A trolley's deck carries an eight-sided skirt that rises 60 mm off the fixed cover. Inside it must stand a fixed guard, so that no finger gets in under the raised skirt. This part is the guard's right half; a mirrored half meets it on the centreline.

Datum: the cover's top face, x toward the tail, y to the right.

- Skirt, outer corners of this side: (−308, 95), (−220, 257), (210, 257), (261, 144); the end faces run on to y = 0. A rubber edge reaches 4 mm inward from there.
- That edge's underside is at 61.5 mm with the deck up. With the deck down, a ring inside the skirt has its underside at the same height.
- Largest gap to the rubber edge: 4 mm. A passage for leads may be up to 10 mm wide. No contact.
- A 3 mm lead crosses at x = 188, 34.5 mm high with the deck down, and rises with the deck. In the mirrored half a second one crosses at 13.5 mm.
- The cover is steel sheet. 300 a year.

The opening at full lift is the diagonal between the rubber edge and the guard's top. With 1.5 mm sideways and 3 mm in height it is √(1.5² + 3²) = 3.4 mm along the straight sides, under the limit. So the wall follows the skirt 5.5 mm inside its outer face and is 58.5 mm high. Lowered, the ring also stops 3 mm above it.

The two bends beside the long side set the 5.5 mm. The wall turns there on an outer radius of 4 mm and the rubber edge's inner corner on only 0.5 mm, so they stand further apart than along the straight sides. With the wall 6 mm inside the skirt's outer face they would be up to 3.05 mm apart sideways and the opening √(3.05² + 3²) = 4.3 mm, 0.3 mm too wide. At 5.5 mm they are up to 2.45 mm apart and the widest opening is √(2.45² + 3²) = 3.9 mm, 0.1 mm under the limit; 1.5 mm stays free beside the rubber edge.

DC01 sheet of 2 mm folds cleanly and welds to the steel cover along its foot. The half has four bends and is folded from the ends inward. A closed eight-sided ring could not come off the press brake, hence the split on the centreline, where 0.1 mm is left for the weld.

The lead needs a way through that lets it rise, so the notch is open at the top. It is 8 mm wide at x = 188. It starts 8.5 mm above the cover, 3.5 mm below the lower lead of the mirrored half, so both halves have the same blank.

CAD program (CadQuery, mm):

```python
"""Right collar. Welded along its foot to the top cover, and at both ends to the other half; the notch passes the pedestal's leads."""

import cadquery as cq

SHELL_TOP = 234
STROKE = 60
NUT_Z = 151
NUT_FLANGE_T = 10
NUT_PAD = (60, 68, 6)
BRIDGE_T = 15
BRIDGE_Z = NUT_Z + NUT_FLANGE_T + NUT_PAD[2]
UPPER_STOP_H = 15
LOWER_STOP_H = 10
TOP_PLATE_Z, TOP_PLATE_T = BRIDGE_Z + BRIDGE_T + STROKE + UPPER_STOP_H, 15
TOP_PLATE_TOP = TOP_PLATE_Z + TOP_PLATE_T
DECK_X = -5
CARRIER_Z, CARRIER_T = TOP_PLATE_TOP + LOWER_STOP_H, 20
DECK_Z = CARRIER_Z + CARRIER_T
PEDESTAL = [(-308, 95), (DECK_X - 215, 257), (DECK_X + 215, 257), (261, 144)]  # outer corners of one side
RING_POCKET = 5
RING_Z = DECK_Z - RING_POCKET
LAMP_CABLE_X = 193
GUARD_GAP = 1.5  # along the straight sides; at the bends it grows to 2.45
CLOSING_W = 4
COLLAR_T = 2
COLLAR_INSET = CLOSING_W + GUARD_GAP
COLLAR_TOP = RING_Z - 3
COLLAR_SEAM = 0.1
NOTCH_W = 8
NOTCH_Z = 244
COVER_T = 1.5
COVER_TOP = SHELL_TOP + COVER_T


def octagon(inset):
    """The corners of the pedestal's right side, nose first, so far inside its skin."""
    corners = [cq.Vector(PEDESTAL[0][0], 0), *map(cq.Vector, PEDESTAL), cq.Vector(PEDESTAL[-1][0], 0)]
    inward = [(b - a).normalized().cross(cq.Vector(0, 0, 1)) for a, b in zip(corners, corners[1:])]
    return [
        (c + (m + n) * (inset / (1 + m.dot(n)))).toTuple()[:2]
        for c, m, n in zip(corners[1:], inward, inward[1:])
    ]


def half_octagon(inset, seam):
    """The path of one half, from the seam at the nose to the seam at the tail."""
    side = octagon(inset)
    return [(side[0][0], seam / 2), *side, (side[-1][0], seam / 2)]


def half_prism(inset, radius, height):
    """One half of the octagon as a solid block, its bends rounded and its seam side left sharp."""
    return (
        cq.Workplane("XY")
        .polyline(half_octagon(inset, COLLAR_SEAM))
        .close()
        .extrude(height)
        .edges("|Z")
        .edges("not <Y")
        .fillet(radius)
    )


COLLAR_PATH = half_octagon(COLLAR_INSET + COLLAR_T / 2, COLLAR_SEAM)
COLLAR_H = COLLAR_TOP - COVER_TOP
LAMP_LEAD_X = DECK_X + LAMP_CABLE_X

# bent at each corner with an inside radius of one thickness
outside = half_prism(COLLAR_INSET, 2 * COLLAR_T, COLLAR_H)
inside = half_prism(COLLAR_INSET + COLLAR_T, COLLAR_T, COLLAR_H)

notch = (
    cq.Workplane("XY", origin=(LAMP_LEAD_X, COLLAR_PATH[2][1], NOTCH_Z - COVER_TOP))
    .box(NOTCH_W, 2 * COLLAR_T, COLLAR_TOP - NOTCH_Z, centered=(True, True, False))
)

result = outside.cut(inside).cut(notch)
```
